- Covers the outside of a robot's left knee: the joint's flush screws, and a cable that crosses the axis.
- Datum: the knee's axis and the outer face of the shank's plate, on which the cap sits.
- Plate: round at the top, radius 28; its front edge runs straight down, 28 ahead of the axis, and its rear edge leans in from 28 behind to 22; it ends 56.5 below the axis.
- Holes for fixing: 6 mm, through 7 mm of plate, at 19 ahead and 11 up, and at 11 behind and 33 down.
- Cable: 4 mm thick, lying 0.2 above the plate. With the leg straight it comes in 35 degrees ahead of straight up. As the knee bends 127 degrees it sweeps over the top to the rear.
- It leaves downward in a groove 2.5 deep.
- No screws may show. It comes off for service.
- Knocks from falls.
- 1,000 a year, and as many mirrored.

A hidden fixing that comes off by hand suggests pegs. Two 3.6 mm pegs push into rubber sockets in the plate's holes. They give in a fall instead of breaking.

The cap is a moulded PC-ABS oval, drawn round two circles of 28 and 26.5 mm radius, so it stays within the plate. It stands 7.2 high with a 1.8 roof. That leaves 5.4 inside, where the cable's top is at 4.2.

The rim is open by 4.3 mm over the arc that the cable sweeps, and at each end for 6 degrees past the cable's middle. Without that gap the bending knee would shear the cable. A second notch, 2 high and 5 wide, sits over the groove.

All openings reach the rim, so the core forms them and no slide is needed. The top edge is rounded in steps. A short slot marks the face.

CAD program (build123d, mm):

```python
"""Knee cap left. The knee's axis is y = z = 0, and the plate's outer face lies at x = 33; x runs outward, y to the rear and z up."""

import math
from functools import cache
from build123d import *

X, Y, Z = Vector(1, 0, 0), Vector(0, 1, 0), Vector(0, 0, 1)
WAY = {"x": X, "y": Y, "z": Z}


def across(axis, at):
    """The sketch plane square to an axis. Its coordinates are y, z for "x"; x, z for "y"; x, y for "z"."""
    return Plane(WAY[axis] * at, Y if axis == "x" else X, -Y if axis == "y" else WAY[axis])


def polar(radius, angle, u=0.0, v=0.0):
    return u + radius * math.cos(math.radians(angle)), v + radius * math.sin(math.radians(angle))


def closed(bends):
    """A face from bends (start, middle, end) with straight lines between them; a sharp corner has no middle."""
    edges = []
    for (start, middle, end), following in zip(bends, bends[1:] + bends[:1]):
        if middle is not None:
            edges.append(Edge.make_three_point_arc(start, middle, end))
        if (following[0] - end).length > 1e-5:
            edges.append(Edge.make_line(end, following[0]))
    face = Face(Wire(edges))
    return face if face.normal_at().Z > 0 else -face


def outline(*corners):
    """A polygon of corners (u, v) or (u, v, radius)."""
    points, bends = [Vector(c[0], c[1]) for c in corners], []
    for k, (corner, p) in enumerate(zip(corners, points)):
        if len(corner) < 3 or not corner[2]:
            bends.append((p, None, p))
            continue
        a, b = (points[k - 1] - p).normalized(), (points[(k + 1) % len(points)] - p).normalized()
        half = math.acos(a.dot(b)) / 2
        reach = corner[2] / math.tan(half)
        bends.append((p + a * reach, p + (a + b).normalized() * corner[2] * (1 / math.sin(half) - 1), p + b * reach))
    return closed(bends)


def oblong(u0, u1, v0, v1, r=0.0):
    return outline((u0, v0, r), (u1, v0, r), (u1, v1, r), (u0, v1, r))


def belt(*wheels, inset=0.0):
    """The outline that a belt takes anticlockwise round wheels (u, v, radius); it runs inside those of negative radius."""
    wheels = [(u, v, r - inset) for u, v, r in wheels]
    normals = [math.degrees(math.atan2(b[1] - a[1], b[0] - a[0]) - math.acos((a[2] - b[2]) / math.dist(a[:2], b[:2]))) for a, b in zip(wheels, wheels[1:] + wheels[:1])]
    bends = []
    for k, (u, v, r) in enumerate(wheels):
        sweep = (normals[k] - normals[k - 1]) % 360 - 360 * (r < 0)
        start, middle, end = (Vector(polar(r, normals[k - 1] + sweep * f, u, v)) for f in (0, 0.5, 1))
        bends.append((start, middle if r else None, end))
    return closed(bends)


def taper(axis, *levels):
    """A solid with straight flanks through levels (place on the axis, sketch): a drafted extrusion."""
    return Solid.make_loft([(across(axis, at) * sketch).outer_wire() for at, sketch in levels], ruled=True)


def lathe(corners, at=(0, 0, 0), along=Z):
    """A solid of revolution from corners (radius, height) or (radius, height, fillet) about the line through at."""
    return Plane(at, z_dir=along).location * Solid.revolve(Plane.XZ * outline(*corners), 360, Axis.Z)


def pad(sketch, axis, a, b, mode=Mode.ADD):
    extrude(across(axis, a) * sketch, b - a, dir=WAY[axis], mode=mode)


def pocket(sketch, axis, a, b):
    pad(sketch, axis, a, b, Mode.SUBTRACT)


def join(*solids):
    for solid in solids:
        add(solid, clean=False)


def remove(*solids):
    for solid in solids:
        add(solid, clean=False, mode=Mode.SUBTRACT)


CABLE_D = 4
SLOPE = math.tan(math.radians(1))  # walls that look square lean by this draft
PEG_D = 3.6
PEG_GRIP = 2.8


def peg(at, out, length, root=4.6):
    """at: the mouth of its socket, on which its shoulder stops."""
    r = PEG_D / 2
    return lathe([(0, -PEG_GRIP), (r - 0.5, -PEG_GRIP), (r - 0.04, 0.7 - PEG_GRIP), (r, 0), (root / 2, 0), (root / 2 + length * SLOPE, length), (0, length)], at, out)


KNEE_FACE = 26
KNEE_WAY_ANGLE = 125
KNEE_PLATE_T = 7
KNEE_CAP_X = KNEE_FACE + KNEE_PLATE_T
KNEE_PEGS = [(KNEE_CAP_X, -19, 11), (KNEE_CAP_X, 11, -33)]
KNEE_NOTCH = (-11, -18)  # in the knee cap's face
GROOVE_DEPTH = 2.5


def knee_cap_skin(depth=0.0):
    oval = lambda less: belt((0, 0, 28), (-1, -19, 26.5), inset=less + depth * 1.2)
    return taper("x", *[(KNEE_CAP_X + rise - depth, oval(less)) for rise, less in ((0, 0), (4.4, 0.2), (5.7, 1.4), (6.6, 4), (7.2, 10))])


def knee_cap_openings():
    """In its rim: the arc that the cable sweeps as the knee bends, and the notch over the groove."""
    arc = lambda more: outline((0, 0), *[polar(50, a) for a in (KNEE_WAY_ANGLE - 133 - more, 60, KNEE_WAY_ANGLE + 6 + more)])
    notch = lambda more: oblong(-2.5 - more, 2.5 + more, -50, -40)
    return [taper("x", (KNEE_CAP_X - 1, shape(0.3)), (KNEE_CAP_X + height, shape(0))) for shape, height in ((arc, CABLE_D + 0.3), (notch, CABLE_D + 0.5 - GROOVE_DEPTH))]


@cache
def make_knee_cap():
    with BuildPart() as part:
        join(knee_cap_skin())
        remove(knee_cap_skin(1.8), *knee_cap_openings())
        pocket(belt(*[(KNEE_NOTCH[0] + s * 3, KNEE_NOTCH[1], 0.7) for s in (1, -1)]), "x", KNEE_CAP_X + 6.5, KNEE_CAP_X + 8)
        join(*[peg(p, X, 5.6) for p in KNEE_PEGS])
    return part.part


result = make_knee_cap()
```
